Two flat side plates, each 12 mm thick, form the frame of a wheeled floor jack, and this part holds them 180 mm apart at two places, where each plate has a 13 mm hole on the part's axis. At the rear place a 12 mm thick lock plate with a 22.4 mm hole is welded onto it, centred 52 mm to the left of the part's middle, and pushes across it with 5.1 kN when someone hauls on the locked handle. The part goes in after the frame is welded, must come out again for service, and lives near a wet, gritty floor; 800 are needed a year.

The plates fix the length at 180 mm, and the lock plate's hole suits a 22 mm bar. The worst bending is under the lock plate, 38 mm from one side plate and 142 mm from the other: 5.1 kN × 38 × 142 / 180 = 153 Nm. On a solid 22 mm section that is 146 MPa, so S355 round bar is enough.

The bar is sawn and tapped M12 at both ends, so it bolts in between finished plates and comes out with a spanner. An M12 × 30 bolt through 12 mm of plate reaches 18 mm in, 1.5 diameters; the thread is 22 mm deep. The 10.2 mm tapping hole, with its point, ends 29 mm from the side plate. The lock plate starts at 32 mm, so the section under it stays solid. Both ends are alike, and one piece serves both places.

CAD program (CadQuery, mm):

```python
"""Tie bar."""

from math import radians, tan
import cadquery as cq

POINT = tan(radians(31))  # length of a drill's point, per radius
INNER_X = 90
TIE_D = 22
TIE_THREAD = 12
TIE_TAPPED = 22
TIE_DRILLED = 26
TIE_DRILL = 10.2

# tapped hole in the upper end, with the drill's point
hole = (
    cq.Workplane("XZ")
    .polyline([
        (0, INNER_X),
        (TIE_THREAD / 2, INNER_X),
        (TIE_THREAD / 2, INNER_X - TIE_TAPPED),
        (TIE_DRILL / 2, INNER_X - TIE_TAPPED),
        (TIE_DRILL / 2, INNER_X - TIE_DRILLED),
        (0, INNER_X - TIE_DRILLED - TIE_DRILL / 2 * POINT),
    ])
    .close()
    .revolve(360, (0, 0, 0), (0, 1, 0))
)

result = (
    cq.Workplane("XY")
    .circle(TIE_D / 2)
    .extrude(INNER_X, both=True)
    .cut(hole)
    .cut(hole.mirror("XY"))
)
```
